Design the base of a processor cooler, 118 x 78 mm in outline, 20,000 a year. From the centre of its underside, in mm: nuts press 250 N each on its top round M4 studs at (±51.3, ±28.8), and a 76 x 55 copper plate soldered below, 0.8 proud, bears on a lid 72 long. Five flat pipes, 7.7 wide at 8 pitch, lie lengthwise from z 1.1 to 3.9; their 6 mm legs rise at (±28.5, 0), (±31.1, ±29.2) and (±50.3, ±8). A copper sheet lies level across pipes and base, located at (0, ±28) by 3.4 holes. M3 screws at (±9, ±33.3) hold fan feet on that same level. Nut cages have 2.5 mm pegs at ±(47.4, 23.6) and ±(54.3, 34.4), mirrored too, with 4.4 mm heads sunk below. Latch wires, 1.4 thick, swing 32° through both ends at y ±21.4; latches begin at x ±44.

The base must be stiff, light and full of openings, so it is die-cast A380 aluminium, nickel plated for soldering. It is 4.5 mm thick.

The clamp load bends it over the lid with 500 × (51.3 − 18) = 16,700 N mm. Two rails, rising to z 14.4, bring the stress to about 100 MPa; a flat frame would see about 240 and yield. They are 83 mm long and stop short of the latches.

The plate's seat is 1.1 deep with 0.4 play all round. Slots let the pipes lie on the plate and rise at their ends. A shallow well at z 3.9 puts sheet, pipe tops and fan feet on one level, and two cast 3 mm dowels place the sheet.

Notches in the ends pass the swinging wires. Pockets 1.9 deep keep the peg heads above the underside. Stud and peg holes are cored with 1.5° draft; only the M3 holes are drilled and tapped. Two opposite corners are cut off.

The model, in FreeCAD:

```python
"""Frame."""

import FreeCAD as App
import Part
from FreeCAD import Vector
from math import atan2, copysign, cos, degrees, pi, radians, sin, tan

FRAME_L, FRAME_W, FRAME_T, CAST_DRAFT = 118, 78, 4.5, 1.5
STUD_X, STUD_Y, STUD_HOLE = 51.3, 28.8, 5.2
NOTCH_X, NOTCH_Y0, NOTCH_Y1 = 54.2, 17.4, 25.8
PAD_X, PAD_Y, CORNER_CUT = 57.4, 29.2, 3.8
RAIL_L, RAIL_T, RAIL_TOP = 83, 2, 14.4
PEGS, PEG_HOLE, PEG_RECESS_D, PEG_RECESS_H = [(47.4, 23.6), (54.3, 34.4)], 2.6, 5.4, 1.9  # for the nut cages
EJECTOR_X, EJECTOR_D, EJECTOR_DEPTH = (32, 52.8), 4.6, 0.1
SCREW_X = 9
SCREW_Y = 33.3
SCREW_D = 3
WELL_L, WELL_W, WELL_Z = 27.8, 72.6, 3.9  # takes the brackets' feet, so that their bends lie under the fan's edge
PLATE_L = 76
PLATE_W = 55
PLATE_R = 2
PLATE_SEAT = 1.1
PLATE_PLAY = 0.4
DOWEL_Y = 28
DOWEL_D = 3
PIPE_BEND = 15
PIPE_PITCH = 8
LONG_LEG_X = 50.3
MID_LEG_X, SPLAY_X, SPLAY = 28.5, 10, 40  # the middle pipe's legs; from SPLAY_X on, the outer two pipes turn aside by SPLAY degrees
SPLAY_END = Vector(SPLAY_X, 2 * PIPE_PITCH, 0) + Vector(sin(radians(SPLAY)), 1 - cos(radians(SPLAY)), 0) * PIPE_BEND
SPLAY_LEG = SPLAY_END + Vector(cos(radians(SPLAY)), sin(radians(SPLAY)), 0) * PIPE_BEND


def outline(corners):
    """The arcs (centre, radius, first angle, last angle) of a counterclockwise outline through round corners (x, y, radius)."""
    points = [Vector(x, y, 0) for x, y, _ in corners]
    arcs = []
    for i, (p, (_, _, r)) in enumerate(zip(points, corners)):
        a, b = (points[i - 1] - p).normalize(), (points[(i + 1) % len(points)] - p).normalize()
        half = a.getAngle(b) / 2
        centre = p + (a + b).normalize() * (r / sin(half))
        start = p + a * (r / tan(half)) - centre
        first = atan2(start.y, start.x)
        arcs.append((centre, r, first, first + copysign(pi - 2 * half, b.cross(a).z)))
    return arcs


def drafted(arcs, z, height, taper):
    """A solid from an outline at height z, its sides leaning inwards by taper degrees."""
    inset = abs(height) * tan(radians(taper))

    def point(arc, angle, level):
        centre, r, first, last = arc
        r += level * (-inset if last > first else inset)
        return centre + Vector(r * cos(angle), r * sin(angle), z + level * height)

    faces, rims = [], ([], [])
    for i, arc in enumerate(arcs):
        centre, _, first, last = arc
        following = arcs[(i + 1) % len(arcs)]
        starts, ends, nexts = [], [], []
        for level in (0, 1):
            start, middle, end = [point(arc, angle, level) for angle in (first, (first + last) / 2, last)]
            after = point(following, following[2], level)
            rims[level].append(Part.Arc(start, middle, end).toShape())
            rims[level].append(Part.LineSegment(end, after).toShape())
            starts.append(start)
            ends.append(end)
            nexts.append(after)
        rib = Part.LineSegment(starts[0], starts[1]).toShape()
        faces.append(rib.revolve(centre, Vector(0, 0, copysign(1, last - first)), degrees(abs(last - first))))
        faces.append(Part.Face(Part.makePolygon([ends[0], nexts[0], nexts[1], ends[1], ends[0]])))
    faces += [Part.Face(Part.Wire(rim)) for rim in rims]
    return Part.makeSolid(Part.Shell(faces))


def drafted_cone(d, height, taper, position):
    """A round boss or hole of diameter d at its foot, narrowing by taper degrees."""
    return Part.makeCone(d / 2, d / 2 - height * tan(radians(taper)), height, position)


def both_sides(half):
    """Corners on the +y side, followed by their mirror image."""
    return half + [(x, -y, r) for x, y, r in reversed(half)]


def both_ends(half):
    """Corners at the +x end, followed by the same half a turn on."""
    return half + [(-x, -y, r) for x, y, r in half]


def rounded_rect(length, width, r):
    """The outline of a rectangle with round corners."""
    return outline(both_ends([(length / 2, -width / 2, r), (length / 2, width / 2, r)]))


def quadrants(x, y):
    """A point in each quadrant."""
    return [Vector(sx * x, sy * y, 0) for sx in (1, -1) for sy in (1, -1)]


def frame_outline():
    """Notched for the wires, with two opposite corners cut off."""
    end, side = FRAME_L / 2, FRAME_W / 2
    notch = [(end, NOTCH_Y0, 0.3), (NOTCH_X, NOTCH_Y0, 0.5), (NOTCH_X, NOTCH_Y1, 0.5), (end, NOTCH_Y1, 0.3), (end, PAD_Y, 0.3), (PAD_X, PAD_Y, 0.5)]
    cut = [(PAD_X - CORNER_CUT, -side, 1), (PAD_X, CORNER_CUT - side, 1)]
    return outline(both_ends(cut + both_sides(notch)[len(notch):] + notch + [(PAD_X, side, 0.4)]))


def frame_recesses():
    """The contact plate's seat and the room for the staked pegs, in the underside"""
    seat = rounded_rect(PLATE_L + 2 * PLATE_PLAY, PLATE_W + 2 * PLATE_PLAY, PLATE_R + PLATE_PLAY)
    (inner_x, inner_y), (outer_x, outer_y) = PEGS
    inner = [drafted_cone(PEG_RECESS_D, PEG_RECESS_H, 2 * CAST_DRAFT, p) for p in quadrants(inner_x, inner_y)]
    r = PEG_RECESS_D / 2
    outer = []
    for p in quadrants(outer_x + r, outer_y):
        slot = [(p + Vector(r, 0, 0), r, -pi / 2, pi / 2), (p - Vector(r, 0, 0), r, pi / 2, 3 * pi / 2)]
        outer.append(drafted(slot, 0, PEG_RECESS_H, 2 * CAST_DRAFT))
    return [drafted(seat, 0, PLATE_SEAT, 2 * CAST_DRAFT)] + inner + outer


tapped = True

half = PIPE_PITCH / 2
across, slope = Vector(-sin(radians(SPLAY)), cos(radians(SPLAY)), 0) * half, tan(radians(SPLAY))
near, far = SPLAY_LEG - across, SPLAY_LEG + across
slots = [(MID_LEG_X - 1, half, 1.5), (LONG_LEG_X, half, 3), (LONG_LEG_X, 3 * half, 3), (near.x - (near.y - 3 * half) / slope, 3 * half, 1.2),
         (near.x, near.y, 3), (far.x, far.y, 3), (far.x - (far.y - 5 * half) / slope, 5 * half, PIPE_BEND - half)]

frame = drafted(frame_outline(), 0, FRAME_T, CAST_DRAFT)

# rails
rail_h = RAIL_TOP - FRAME_T
rail_inset = rail_h * tan(radians(CAST_DRAFT))
rail_y = (FRAME_W - RAIL_T) / 2 - FRAME_T * tan(radians(CAST_DRAFT))
rail = Part.makeWedge(
    -RAIL_L / 2, 0, -RAIL_T / 2, -RAIL_T / 2 + rail_inset, -RAIL_L / 2 + rail_inset,
    RAIL_L / 2, rail_h, RAIL_T / 2, RAIL_T / 2 - rail_inset, RAIL_L / 2 - rail_inset,
)
rail.rotate(Vector(0, 0, 0), Vector(1, 0, 0), 90)
frame = frame.fuse([rail.translated(Vector(0, y, FRAME_T)) for y in (-rail_y, rail_y)]).removeSplitter()
rail_feet = [
    e for e in frame.Edges
    if abs(e.CenterOfMass.z - FRAME_T) < 0.01
    and abs(e.Length - RAIL_L) < 0.1
    and abs(e.CenterOfMass.y) < FRAME_W / 2 - RAIL_T
]
frame = frame.makeFillet(0.5, rail_feet)

# pipe slots
frame = frame.cut(
    drafted(outline(both_ends(both_sides(slots)[len(slots):] + slots)), PLATE_SEAT, FRAME_T - PLATE_SEAT, -2 * CAST_DRAFT)
)

well = rounded_rect(WELL_L, WELL_W, 1)
frame = frame.cut(drafted(well, FRAME_T, WELL_Z - FRAME_T, 2 * CAST_DRAFT))
frame = frame.fuse(
    [drafted_cone(DOWEL_D, FRAME_T - WELL_Z, 2 * CAST_DRAFT, Vector(0, y, WELL_Z)) for y in (-DOWEL_Y, DOWEL_Y)]
)
frame = frame.cut(frame_recesses())

for (x, y), d in (((STUD_X, STUD_Y), STUD_HOLE), *[(peg, PEG_HOLE) for peg in PEGS]):  # cored holes
    frame = frame.cut([drafted_cone(d, FRAME_T, -CAST_DRAFT, p) for p in quadrants(x, y)])

# ejector marks
frame = frame.cut(
    [Part.makeCylinder(EJECTOR_D / 2, EJECTOR_DEPTH, Vector(s * x, 0, FRAME_T - EJECTOR_DEPTH)) for x in EJECTOR_X for s in (1, -1)]
)

if tapped:
    frame = frame.cut([Part.makeCylinder(SCREW_D / 2, FRAME_T, p) for p in quadrants(SCREW_X, SCREW_Y)])

result = frame.removeSplitter()
Part.show(result)
```
